A crank pin with a ball-bearing roller, 19 mm across and 6 mm wide, circles at a 12.5 mm radius and 72 rpm, and this part turns that into a straight stroke of 25 mm for two vertical rods, with 200 N, for 10,000 hours in dry helium. Measured from its centre, the rods' 12 mm shoulders seat 24.5 mm above and below, each with a 7.99 mm pilot 3.5 mm long and an M5 stud reaching 10.5 mm; two fixed 15 mm pads, 31 mm to the left and right at the crank's height, face it 6.15 mm in front of its mid-plane and stop it from swivelling. It moves inside a 78 mm round crankcase centred on the crank's axis, between turning parts 14 mm apart, and 300 are needed a year.

The roller crosses a window 46 mm wide, which leaves 1 mm at each end of its path. The window is 19.05 mm high: with 0.05 mm of play the roller touches one track at a time and rolls. Pinched between both, it would skid.

The contact pressure is 0.418 × √(200 N × 210,000 MPa / (6 × 9.5 mm²)) = 360 MPa, 43 million times over. So the yoke is 16MnCr5, milled and tapped soft, then case hardened round the window, which is wire cut to size afterwards.

The outline is an octagon of 55 × 49 mm. At either end of the stroke its corners clear the crankcase by 1.1 mm; a full rectangle would strike it. The upright ends are 27 mm high, so at either end of the stroke they still overlap the pads' inner 4 mm at the crank's height. The thickness is 12 mm, 1 mm clear on each side.

The rods' pilots fit 8 mm seats, ground in one holding to keep the rods in line. The holes are blind and stop 2 mm short of the window, which leaves the tracks whole.

The model, in FreeCAD:

```python
"""Yoke, drawn lying flat about its centre: y is up, and z points to the front, toward the pads."""

import FreeCAD as App
import Part
from FreeCAD import Vector

PITCH = {3: 0.5, 4: 0.7, 5: 0.8, 6: 1, 8: 1.25, 10: 1, 12: 1.75, 14: 1.5, 16: 1, 18: 1, 24: 1.5}
RUN = 0.05
EDGE = 0.5
DEEP = dict(base=8.5, cap=8.5, gland=8, lid=14, corner=13, plate=11, elbow=10, stay=12.5, earth=9, yoke=11.7, safety=10)  # blind threads
ROD_M = 5
PILOT_D = 8
PILOT_L = 3.5
YOKE_HOLE = 13
ROLLER = (8, 11.5, 19, 6)
YOKE_W, YOKE_H, YOKE_T, YOKE_BOSS, YOKE_END, WINDOW_W, WINDOW_R = 55, 49, 12, 16, 27, 46, 4.5


def core(m):
    return round(m - PITCH[m] + 0.01, 1)


def yoke_outline(height=YOKE_H):
    quarter = [(YOKE_W / 2, YOKE_END / 2), (YOKE_BOSS / 2, height / 2)]
    half = quarter + [(-x, y) for x, y in reversed(quarter)]
    return half + [(-x, -y) for x, y in half]


points = [Vector(x, y, -YOKE_T / 2) for x, y in yoke_outline()]
outline = Part.Face(Part.makePolygon(points + points[:1]))
part = outline.extrude(Vector(0, 0, YOKE_T))

window_h = ROLLER[2] + RUN
window = Part.makeBox(WINDOW_W, window_h, YOKE_T, Vector(-WINDOW_W / 2, -window_h / 2, -YOKE_T / 2))
corners = [e for e in window.Edges if e.BoundBox.ZLength > YOKE_T / 2]
part = part.cut(window.makeFillet(WINDOW_R, corners))

for way in (1, -1):  # blind holes leave the roller's tracks whole
    for d, depth in (PILOT_D, PILOT_L + EDGE), (ROD_M, DEEP["yoke"]), (core(ROD_M), YOKE_HOLE):
        part = part.cut(Part.makeCylinder(d / 2, depth, Vector(0, way * YOKE_H / 2, 0), Vector(0, -way, 0)))

result = part
Part.show(result)
```
